A robot thumb stands on a turning base, and this gear wheel drives the base. It must also hold the outer ring of the base's bearing in place. Datum: that ring's outer face, on the turning axis.

The pinion has 13 teeth, module 0.5, profile shift +0.3, 27 mm from the axis; the wheel needs 95 teeth. The ring is 26 mm outside, and its face runs in to 23.2 mm. It lies in a boss 28.97 mm across, which ends 0.2 mm below the datum. Around the boss the base's rim is 2.7 mm below. The rim has M2 threads at x = ±13.5 and y = ±10.8 mm, and a 2 mm pin at x = −17.5 mm, y = 0 that carries the torque and passes on through the wheel. A fixed plate begins 1.5 mm above the datum. The unit passes through an opening of 49.2 mm.

Torque 2.4 N m, 3.6 at peak. 100 a year.

At 2.4 N m the teeth carry 2.4 / 0.02375 = 101 N. They mesh with a small pinion that wears quickly, so the wheel is 16MnCr5, hobbed, case-hardened and ground.

The pinion's shift of +0.3 needs −0.3 here to keep 27 mm between centres. The tips then reach 48.2 mm across and pass the opening.

The wheel is 3.5 mm thick. A recess 29 mm across and 2.5 mm deep centres it on the boss and leaves a web of 1 mm, with a 23 mm bore, that presses on the bearing's outer ring only. Because the boss and the rim both stand 0.2 mm lower, the four countersunk M2 screws clamp the ring and nothing else. The top is 1 mm above the datum, 0.5 mm short of the fixed plate.

A reamed 2.04 mm hole slips over the torque pin. Six 5 mm holes save weight and leave about 2 mm under the teeth.

CAD program (CadQuery, mm):

```python
"""Turn wheel. The origin is on the turning axis in the top face, 1 mm above the datum; z runs down, toward the base."""

import math
import cadquery as cq

PRESS = 0.02
SLIP = 0.02  # on a hole whose pin is bonded or clamped
LEAD = 0.3  # lead-in of holes and shaft ends
CLEAR = {1.6: 1.8, 2: 2.2, 2.5: 2.7, 3: 3.4, 4: 4.5}
SUNK = {2: 4.5, 2.5: 5.6}  # ISO 10642 heads
LINK_PIN = 2
MODULE, BACKLASH = 0.5, 0.03
TURN_WHEEL = 95
TURN_SHIFT = 0.3
GEAR_W = 3.5
RIM_BACK = 15.5
BOSS_BACK = 18
BOSS_D = 29
WHEEL_BORE = 23
WHEEL_CORNER = 0.5
WHEEL_WEB = GEAR_W - BOSS_BACK + RIM_BACK
WHEEL_SCREWS = [(x, z) for x in (-13.5, 13.5) for z in (-10.8, 10.8)]
TURN_STOP = 17.5


def teeth(count, shift=0.0):
    """Involute teeth of 20 degrees with that profile shift, the first on +x."""
    pitch_r, alpha = MODULE * count / 2, math.radians(20)
    base, root, tip = pitch_r * math.cos(alpha), pitch_r - (1.25 - shift) * MODULE, pitch_r + (1 + shift) * MODULE
    involute = lambda a: math.tan(a) - a
    half = lambda r: ((math.pi / 2 + 2 * shift * math.tan(alpha)) * MODULE - BACKLASH) / (2 * pitch_r) + involute(alpha) - involute(math.acos(min(base / r, 1))) + (r < base) * MODULE / 10 / r
    spot = lambda r, k, side: (r * math.cos(a := math.tau * k / count + side * half(r)), r * math.sin(a))
    outline = cq.Workplane("XY").moveTo(*spot(root, 0, -1))
    for k in range(count):
        outline = (
            outline.threePointArc(spot(pitch_r, k, -1), spot(tip, k, -1))
            .lineTo(*spot(tip, k, 1))
            .threePointArc(spot(pitch_r, k, 1), spot(root, k, 1))
            .lineTo(*spot(root, k + 1, -1))
        )
    return outline.close()


bore = (
    cq.Workplane("XZ")
    .polyline([
        (0, 0),
        (WHEEL_BORE / 2, 0),
        (WHEEL_BORE / 2, WHEEL_WEB),
        (BOSS_D / 2 - WHEEL_CORNER, WHEEL_WEB),
        (BOSS_D / 2, WHEEL_WEB + WHEEL_CORNER),
        (BOSS_D / 2, GEAR_W - LEAD),
        (BOSS_D / 2 + LEAD, GEAR_W),
        (0, GEAR_W),
    ])
    .close()
    .revolve(360, (0, 0, 0), (0, 1, 0))
)

wheel = teeth(TURN_WHEEL, -TURN_SHIFT).extrude(GEAR_W).cut(bore)
wheel = wheel.faces("<Z").workplane(origin=(0, 0, 0)).pushPoints(WHEEL_SCREWS).cskHole(CLEAR[2], SUNK[2], 90)

# slips over the base's stop pin
pin_hole = LINK_PIN + PRESS + SLIP
wheel = (
    wheel.faces(">Z").workplane(origin=(0, 0, GEAR_W))
    .pushPoints([(-TURN_STOP, 0)])
    .cskHole(pin_hole, pin_hole + 2 * LEAD, 90)
)

# lightening
for aside in (-14, 14):
    wheel = (
        wheel.faces(">Z").workplane(origin=(0, 0, GEAR_W))
        .polarArray(TURN_STOP + 1, -90 + aside, 180, 3)
        .hole(5)
    )

result = wheel
```
